Two 50 W servos lie across a robot's forearm, one facing each side, and each drives a belt. One part should serve both, 1,600 a year.

Datum: the outer face of the forearm's 5 mm aluminium web, and the motor's axis in mid-position. x runs along the forearm.
- The web has a window 43 mm wide across x, through which the motor goes in, shaft outward. M3 threads go through the web at (±12, ±25).
- The bay outside the web is 62 mm wide.
- Motor: 40 mm frame, 53 mm across its corners, spigot 30 × 2.5, four M3 screws on a 46 mm circle on the diagonals through a 5 mm flange, mass 0.51 kg. Its mounting face lies level with the web's face.
- The pulley begins 6.3 mm above the web.

The belts need 1.5 mm of adjustment each way along x and pull with up to 40 N. The space is closed and dry.

The motor hangs in the window, so the part is a bridge across it: a flat plate of 44 × 58 mm with 6 mm corners. It is symmetrical, so the same piece fits either side.

It is laser cut from 3 mm S235, tapped and zinc plated. That thickness takes in the motor's 2.5 mm spigot, gives the M3 motor screws a full diameter of thread in steel, and stays well below the pulley.

Four slots at (±12, ±25), 3.4 mm wide with 3 mm of travel, allow the belt's adjustment. They lie over the web beside the window, and the plate's 58 mm leaves 2.3 mm of steel outside them while staying inside the 62 mm bay.

The middle hole is 30.2 mm. The motor needs no closer fit, since its place is set when the belt is tightened. With a washer, an M3x8 screw reaches 4.5 mm into the 5 mm web.

The model, in build123d:

```python
"""Wrist motor plate."""

import math
from collections import namedtuple
from build123d import *

PITCH = {3: 0.5, 4: 0.7, 5: 0.8, 6: 1, 10: 1, 12: 1}
CLEAR = {3: 3.4, 4: 4.5, 5: 5.5, 10: 11}
WRIST_PLUG = (5.6, 15, 8)
Motor = namedtuple("Motor", "watts torque frame corner flange pilot pcd screw shaft stub rotor stator brake length plug")
MOTOR_50 = Motor(50, 0.16, 40, 53, 5, 30, 46, 3, 8, 14, 20, 36, 62, 87, WRIST_PLUG)
BELT_SLIDE = 3  # travel of a motor plate; only the motor's pulley has flanges, so a belt slides onto the other from the side
PLATE_T = 3
SMALL_PLATE = (44, 58, 6)
SMALL_PLATE_SCREWS = (12, 25)
DOWN = (Align.CENTER, Align.CENTER, Align.MAX)


def polar(r, angle):
    return r * math.cos(math.radians(angle)), r * math.sin(math.radians(angle))


def ring(pcd, count, start=None):
    """A bolt circle; the holes straddle the x axis unless the first one's angle is given."""
    return [polar(pcd / 2, (180 / count if start is None else start) + k * 360 / count) for k in range(count)]


def four(x, y):
    return [(x, y), (-x, y), (-x, -y), (x, -y)]


def above(z, x=0, y=0):
    return Plane((x, y, z), x_dir=(1, 0, 0), z_dir=(0, 0, 1))


def disc(d, x=0, y=0):
    """Outlines are circles (x, y, r), anticlockwise, with a band drawn round them; one with a negative r presses the band in."""
    return ((x, y, d / 2),)


def oblong(w, h, r, x=0, y=0):
    return tuple((x + i * (w / 2 - r), y + j * (h / 2 - r), r) for i, j in ((1, -1), (1, 1), (-1, 1), (-1, -1)))


def slots(m, points, angle=0, wide=None):
    """Short slots, in which a belt is tightened."""
    (u, v), r = polar(BELT_SLIDE / 2, angle), (wide or CLEAR[m]) / 2
    return [((x - u, y - v, r), (x + u, y + v, r)) for x, y in points]


def corners(outline):
    """Each circle of an outline, with the angles at which the band meets and leaves it."""
    leaves = [math.degrees(math.atan2(y1 - y0, x1 - x0) - math.acos((r0 - r1) / math.hypot(x1 - x0, y1 - y0)))
              for (x0, y0, r0), (x1, y1, r1) in zip(outline, outline[1:] + outline[:1])]
    return [(circle, leaves[k - 1], leaves[k - 1] + (leaves[k] - leaves[k - 1]) % math.copysign(360, circle[2])) for k, circle in enumerate(outline)]


def sketch(outline):
    with BuildSketch() as shape:
        if len(outline) == 1:
            with Locations(outline[0][:2]):
                Circle(outline[0][2])
        else:
            with BuildLine():
                arcs = [CenterArc((x, y), abs(r), a + 180 * (r < 0), b - a) for (x, y, r), a, b in corners(outline)]
                for arc, following in zip(arcs, arcs[1:] + arcs[:1]):
                    Line(arc @ 1, following @ 0)
            make_face()
    return shape.sketch


Cut = namedtuple("Cut", "kind name plane sizes")
CUTS = []


def note(kind, name, plane, **sizes):
    CUTS.append(Cut(kind, name, plane, sizes))


def tapped(name, plane, points, m, depth, through=False, core=None):
    pitch = PITCH[m]
    core = core or (depth if through else depth + 3 * pitch)
    with BuildPart() as hole:
        Cylinder(m / 2, depth, align=DOWN)
        Cylinder((m - pitch) / 2, core, align=DOWN)
    with Locations(plane), Locations(*points):
        add(hole.part, mode=Mode.SUBTRACT)
    note("tap", name, plane, points=points, d=m, depth=depth, core=core, pitch=pitch, through=through)


def sheet(outline, t, windows=(), holes=()):
    """A flat blank on z = 0 with windows (outlines) and holes (diameter, points)."""
    openings = [*(disc(d, *point) for d, points in holes for point in points), *windows]
    with BuildSketch() as blank:
        add(sketch(outline))
        for opening in openings:
            add(sketch(opening), mode=Mode.SUBTRACT)
    extrude(blank.sketch, amount=t)
    note("blank", "blank", above(t), outline=outline, t=t, openings=openings)


def motor_bolts(motor):
    return ring(motor.pcd, 4)


outline = oblong(*SMALL_PLATE)
t = PLATE_T
motor = MOTOR_50
openings = slots(3, four(*SMALL_PLATE_SCREWS))

with BuildPart() as plate:
    sheet(outline, t, [*openings, disc(motor.pilot + 0.2)])
    tapped("motor screws", above(t), motor_bolts(motor), motor.screw, t, through=True)

result = plate.part
```
